The forearm of a baggage robot starts in an open barrel, 134 outside and 112 inside. Through its mouth a fitter reaches the screws that hold the forearm to the elbow's drive, and the cable loom that turns inside. We need a closure for that mouth which comes off for service and stays put when bags knock it. Measured inward from the mouth, the barrel wall has two 3.4 mm radial holes at a depth of 5, standing 120° and 240° from the forearm's direction. The loom's grommet begins 28 in. Spray and grit must largely stay out; no working load passes through. Forty are needed per year.

A closure that carries no load only has to locate itself and be easy to remove. I turn it from a sawn 6061 blank as a shallow lid: a 3 mm disc of 134, flush with the barrel, and a ring-shaped spigot that enters the bore.

The spigot is 111.9 across, an easy fit by hand in the 112 bore, and 10 long, which keeps 18 mm between it and the loom's grommet. Inside it is bored out to 102, so about 5 mm of wall remains. That is enough for an M3 thread straight through.

Two radial threads at mid-depth meet the barrel's holes, so no screw head stands on the face that bags rub against. With the screws on one side and the spigot all round, the lid can neither turn nor tip out. A 1 mm chamfer breaks the outer edge, and another on the spigot helps it in.

The model, in FreeCAD:

```python
"""Barrel cap."""

import math
import FreeCAD as App
import Part
from FreeCAD import Vector

SLIP = 0.05
BARREL_D = 134
BARREL_WALL = 11
BARREL_CAP_T, BARREL_SPIGOT, BARREL_SPIGOT_T, BARREL_SCREW_ANGLES = 3, 10, 5, (120, 240)
CHAMFER = 1


def polar(r, angle):
    return r * math.cos(math.radians(angle)), r * math.sin(math.radians(angle))


spigot, bore = BARREL_D - 2 * BARREL_WALL - 2 * SLIP, BARREL_D - 2 * (BARREL_WALL + BARREL_SPIGOT_T)

points = [
    Vector(0, 0, BARREL_CAP_T),
    Vector(BARREL_D / 2 - CHAMFER, 0, BARREL_CAP_T),
    Vector(BARREL_D / 2, 0, BARREL_CAP_T - CHAMFER),
    Vector(BARREL_D / 2, 0, 0),
    Vector(spigot / 2, 0, 0),
    Vector(spigot / 2, 0, -BARREL_SPIGOT + CHAMFER),
    Vector(spigot / 2 - CHAMFER, 0, -BARREL_SPIGOT),
    Vector(bore / 2, 0, -BARREL_SPIGOT),
    Vector(bore / 2, 0, 0),
    Vector(0, 0, 0),
]
half = Part.Face(Part.makePolygon(points + points[:1]))
cap = half.revolve(Vector(0, 0, 0), Vector(0, 0, 1), 360)

# screw holes, drilled inwards from 1 mm outside the spigot
for angle in BARREL_SCREW_ANGLES:
    start = Vector(*polar(spigot / 2 + 1, angle), -BARREL_SPIGOT / 2)
    inwards = Vector(*polar(-1, angle), 0)
    cap = cap.cut(Part.makeCylinder(3 / 2, 2 * BARREL_SPIGOT_T, start, inwards))

result = cap
Part.show(result)
```
